The thin steel side plate of a pool robot is screwed to an inner plastic upright, and a track and a toothed belt run in the space between them. Something must keep the two apart at each screw.

- Upright's outer face to side plate's inner face: 44.5 mm.
- One M5 screw passes through each piece. Tightened, it clamps with up to 500 N.
- Screws are 19 mm apart in pairs.
- The belt's teeth pass 8 mm from the axis of the nearest screw.
- The space is flooded with chlorinated pool water.
- 1,600 a year.

This is a plain sleeve in compression. Acetal bar is faced, drilled and parted off in one holding; it does not rust, and it won't scratch the polished plate.

The length is the gap itself, 44.5 mm. The bore is 5.5 mm, so the M5 screw drops through. An outside of 12 mm leaves 2 mm to the belt and 7 mm between neighbours. With 0.5 mm chamfers the end face still has 71 mm², so 500 N presses on it with 7 MPa, which acetal carries without sinking much. Both ends are alike, so it can't be fitted the wrong way round.

CAD program (CadQuery, mm):

```python
"""Spacer."""

import cadquery as cq

WIDTH = 450
SHEET = 1.5
SIDE_Y = WIDTH / 2 - SHEET
CLEAR = {3: 3.4, 4: 4.5, 5: 5.5, 6: 6.6}
FRAME_Y = 167
FRAME_T = 12
SPACER_D = 12

SPACER_L = SIDE_Y - FRAME_Y - FRAME_T


def sleeve(inner, outer, length, edge):
    return (
        cq.Workplane("XY")
        .circle(outer / 2)
        .extrude(length)
        .faces("<Z or >Z")
        .edges()
        .chamfer(edge)
        .cut(cq.Workplane("XY").circle(inner / 2).extrude(length))
    )


result = sleeve(CLEAR[5], SPACER_D, SPACER_L, 0.5)
```
